The axle carries one front wheel of a toy robot and passes up to 0.12 N m to it from a slipping clutch. From its inner end, it turns in a 7.2 mm plastic socket up to 2.7 mm deep; a spring of 5.4 mm inside diameter presses on it from 2.4 to 7.8 mm, a gear with a 5.0 mm bore slips on it from 8.0 to 12.8 mm, a collar grips a 4 mm hexagon from 13 to 19 mm, and the wheel takes the same hexagon from 19.2 mm to the outer end at 32.6 mm. An M2 × 6 screw clamps a 1.5 mm wheel wall against that end, and a child may push the wheel sideways with 30 N, 43 mm from the axis; 80,000 are needed a year.

The sideways push bends the axle with 30 × 43 = 1,290 N mm. The hexagon, less the M2 thread, has a section modulus of about 6.3 mm³, so it would see 205 MPa if it took everything alone. That rules out plastic, but soft steel hardened by cold forming can take it.

Cold heading suits 80,000 a year and this stepped shape. The 7 × 2.4 mm head needs only one diameter's length of 4.9 mm wire to fill it. The head is both the inner bearing and the spring's seat.

The shank stays round at 4.9 mm up to 13 mm, so the gear can slip with 0.1 mm of play. Beyond that it is a 4 mm hexagon, 4.6 mm over its corners, so gear and spring slide on over it. The end of the round part is a shoulder for the collar.

The outer end is chamfered, drilled 7.5 mm deep and tapped for 6 mm. The screw uses 4.5 mm of that. Zinc plating keeps off rust.

The model, in FreeCAD:

```python
"""Front axle."""

import math
import FreeCAD as App
import Part
from FreeCAD import Vector

TRACK = {"front": 45.4, "rear": 64.5}  # from the middle to each wheel's own middle plane
PLAY = 0.1
HUB_SEAT = 1.1
GEAR_Z = 15.4
GEAR_GAP = 0.6
GEAR_FACE = 1.3
FINAL_FACE = 2
GEAR_STEP = GEAR_FACE + GEAR_GAP
ROW_Z = GEAR_Z + 2 * GEAR_STEP + FINAL_FACE + GEAR_GAP


def toward(start, distance, angle):
    return start[0] + distance * math.cos(math.radians(angle)), start[1] + distance * math.sin(math.radians(angle))


AXLE_AF, AXLE_LEAD_IN, AXLE_HEAD_D, AXLE_HEAD_H, AXLE_Z = 4, 0.2, 7, 2.4, 13.9
END_SCREW_D = 2
END_THREAD = 6
END_CORE_D = 1.6
END_DRILLED = 7.5
AXLE_GEAR_Z = ROW_Z - 0.5
AXLE_GEAR_FACE = 3.4
AXLE_GEAR_BORE = 5
GEAR_HUB_H = 2
CLUTCH_Z = AXLE_GEAR_Z + AXLE_GEAR_FACE
JOURNAL_D, JOURNAL_END = AXLE_GEAR_BORE - PLAY, CLUTCH_Z + GEAR_HUB_H + 0.2  # the gear slips on this round shank, and the collar is pressed against its end


def outline(points):
    return Part.Face(Part.makePolygon(points + points[:1]))


def turned(profile):
    """A profile of (radius, z), revolved about an upright axis."""
    return outline([Vector(r, 0, z) for r, z in profile]).revolve(Vector(0, 0, 0), Vector(0, 0, 1), 360)


def hexagon(across_flats):
    return [toward((0, 0), across_flats / math.sqrt(3), 60 * k) for k in range(6)]


def axle_length(axle):
    return TRACK[axle] + HUB_SEAT - AXLE_Z


axle = "front"

length, shoulder = axle_length(axle), JOURNAL_END - AXLE_Z
shaft = turned([(0, 0), (AXLE_HEAD_D / 2 - 0.3, 0), (AXLE_HEAD_D / 2, 0.3), (AXLE_HEAD_D / 2, AXLE_HEAD_H), (JOURNAL_D / 2, AXLE_HEAD_H), (JOURNAL_D / 2, shoulder), (0, shoulder)])
shank = outline([Vector(x, y, shoulder) for x, y in hexagon(AXLE_AF)]).extrude(Vector(0, 0, length - shoulder))
shaft = shaft.fuse(shank).removeSplitter()
shaft = shaft.cut(turned([(AXLE_AF / 2 - AXLE_LEAD_IN, length), (AXLE_AF / 2 + 1, length), (AXLE_AF / 2 + 1, length - 1 - AXLE_LEAD_IN)]))
core, floor = END_CORE_D / 2, length - END_DRILLED
shaft = shaft.cut(turned([(0, length), (END_SCREW_D / 2, length), (END_SCREW_D / 2, length - END_THREAD), (core, length - END_THREAD), (core, floor), (0, floor - 0.48)]))  # M2

result = shaft.removeSplitter()
Part.show(result)
```
